- Base plate of a gantry carriage; joins everything that rides on the rail. One a year.
- Datum: centre of the plate; x along the rail.
- Below: two guide blocks at x = ±130, 48 mm wide, M6 threads on 35 x 35. A rail clamp at x = 60, M6 on 20 x 20.
- Above: two uprights, x = ±128 to ±138, 48 mm wide, with M5 threads at y = ±9 and 5 mm dowels at y = ±19. Behind each, a 33 mm long brace with an M5 thread at x = ±161.
- Below: a drive strap, with M5 screws at x = −46 and 20, y = ±15, and 5 mm dowels between them.
- Rear edge: M4 screws at x = −74 and −60.
- A driver must reach up through it at x = ±83, y = ±7.5.
- A table moves with it from y = −32 forward, at the same height.
- Push: 950 N along x at y = −104.

Everything lies along one narrow line, so the plate is 342 x 48 x 10 mm: as wide as the guide blocks, and as long as the two uprights with their braces. That leaves 8 mm to the table. I mill it from 6061-T6 plate, with counterbores from both sides.

The push acts 104 mm ahead and by itself turns the plate with 99 N m. Against that alone, the blocks, 260 mm apart, give 380 N each.

Twelve M6 heads sink in from above, for blocks and clamp. The six M5 heads for uprights and braces sink in from below, because the guide blocks lie flat against that face under the uprights. Dowel holes are reamed to 4.98 mm, so the plate keeps the pins. Four 7 mm holes let the driver through, and two M4 threads enter the rear edge.

The model, in build123d:

```python
"""Carriage base. The origin is the centre of its underside, z = 0; the top face is z = 10."""

from build123d import *

BACK = (0, 1, 0)
UP = (0, 0, 1)
DOWN = (0, 0, -1)
BOTH = (-1, 1)
STANDING = (Align.CENTER, Align.CENTER, Align.MIN)
HANGING = (Align.CENTER, Align.CENTER, Align.MAX)
G_EIGHTH = 9.73  # the G1/8 port of ISO 228
PITCH = {3: 0.5, 4: 0.7, 5: 0.8, 6: 1.0, 8: 1.25, G_EIGHTH: 0.907, 10: 1.0, 22: 1.5}
TAP_DRILL = {3: 2.5, 4: 3.3, 5: 4.2, 6: 5.0, 8: 6.8}
CLEARANCE = {3: 3.4, 4: 4.5, 5: 5.5, 6: 6.6, 8: 9.0}
COUNTERBORE = {4: 8, 5: 10, 6: 11}
SUNK = {4: 4.5, 5: 5.5, 6: 6.5}
THREAD_DEPTH = {4: 9, 5: 13, 6: 14, 8: 18}  # blind threads
DOWEL_PRESS = 4.98
LEAD_IN = 0.5
REAM_STOCK = 0.2
PLATE_T = 10
BLOCK_W = 48
BLOCK_H = 40
BLOCK_HOLES = 35
X_BLOCK_SPAN = 260
UPRIGHT_GAP = 256
FOOT_SCREW_Y, FOOT_DOWEL_Y = 9, 19
BRACE_FOOT = 33
BRACE_SCREW_X = 23
BASE_L = UPRIGHT_GAP + 2 * (PLATE_T + BRACE_FOOT)
CLAMP_X = 60
CLAMP_HOLES = 20
ACCESS_D = 7  # holes that let a straight driver through
STRAP_HOLES = (66, 30)
STRAP_X = -13
WING_SPAN = UPRIGHT_GAP - 2 * BLOCK_H
PLATE_SCREW_Y = 7.5
MOVING_END_X = -82
CHAIN_BRACKET_XS = (8, 22)


def grid(along_x, along_y, x=0, y=0):
    """The four corners of a hole pattern about (x, y)."""
    return [(x + i * along_x / 2, y + j * along_y / 2) for i in BOTH for j in BOTH]


BLOCK_XY = grid(BLOCK_HOLES, BLOCK_HOLES)
BASE_BLOCK_XY = [(x + s * X_BLOCK_SPAN / 2, y) for s in BOTH for x, y in BLOCK_XY]
FOOT_SCREW_XY = grid(UPRIGHT_GAP + PLATE_T, 2 * FOOT_SCREW_Y) + [(s * (UPRIGHT_GAP / 2 + PLATE_T + BRACE_SCREW_X), 0) for s in BOTH]
FOOT_DOWEL_XY = grid(UPRIGHT_GAP + PLATE_T, 2 * FOOT_DOWEL_Y)
CLAMP_XY = grid(CLAMP_HOLES, CLAMP_HOLES)
CLAMP_SCREW_XY = [(CLAMP_X + x, y) for x, y in CLAMP_XY]
STRAP_XY = grid(*STRAP_HOLES, STRAP_X)
STRAP_DOWEL_XY = [(STRAP_X + s * STRAP_HOLES[0] / 2, 0) for s in BOTH]
PLATE_SCREW_XY = grid(WING_SPAN - PLATE_T, 2 * PLATE_SCREW_Y)


def facing(point, way, along=None):
    """A place whose z points that way, and whose x points along."""
    return Plane(point, x_dir=along, z_dir=way).location


def holes(points, way, d, depth):
    """Plain holes into the face that looks that way."""
    with Locations(*[facing(p, way) for p in points]):
        Cylinder(d / 2, depth, align=HANGING, mode=Mode.SUBTRACT)


def tapped(points, way, size, depth=None):
    """Blind threads, drilled three pitches deeper."""
    depth = depth or THREAD_DEPTH[size]
    holes(points, way, size, depth)
    holes(points, way, TAP_DRILL[size], depth + 3 * PITCH[size])


def counterbored(points, way, size, through, sunk=None):
    """Clearance holes that sink a socket screw's head."""
    holes(points, way, CLEARANCE[size], through)
    holes(points, way, COUNTERBORE[size], sunk or SUNK[size])


def sunk_cones(points, way, d, mouth):
    """90 degree cones at the mouths of holes."""
    with Locations(*[facing(p, way) for p in points]):
        Cone(d / 2, mouth / 2, (mouth - d) / 2, align=HANGING, mode=Mode.SUBTRACT)


def seats(points, way, d, depth, blind=False):
    """H7 holes with a lead-in; blind ones are drilled a little deeper than they are reamed."""
    if blind:
        holes(points, way, d - REAM_STOCK, depth + 1)
    holes(points, way, d, depth)
    sunk_cones(points, way, d, d + 2 * LEAD_IN)


with BuildPart() as base:
    Box(BASE_L, BLOCK_W, PLATE_T, align=STANDING)
    counterbored([(x, y, PLATE_T) for x, y in BASE_BLOCK_XY + CLAMP_SCREW_XY], UP, 6, PLATE_T)
    counterbored([(x, y, 0) for x, y in FOOT_SCREW_XY], DOWN, 5, PLATE_T)
    seats([(x, y, PLATE_T) for x, y in FOOT_DOWEL_XY + STRAP_DOWEL_XY], UP, DOWEL_PRESS, PLATE_T)
    holes([(x, y, PLATE_T) for x, y in STRAP_XY], UP, 5, PLATE_T)
    holes([(x, y, PLATE_T) for x, y in PLATE_SCREW_XY], UP, ACCESS_D, PLATE_T)
    tapped([(MOVING_END_X + x, BLOCK_W / 2, PLATE_T / 2) for x in CHAIN_BRACKET_XS], BACK, 4)

result = base.part
```
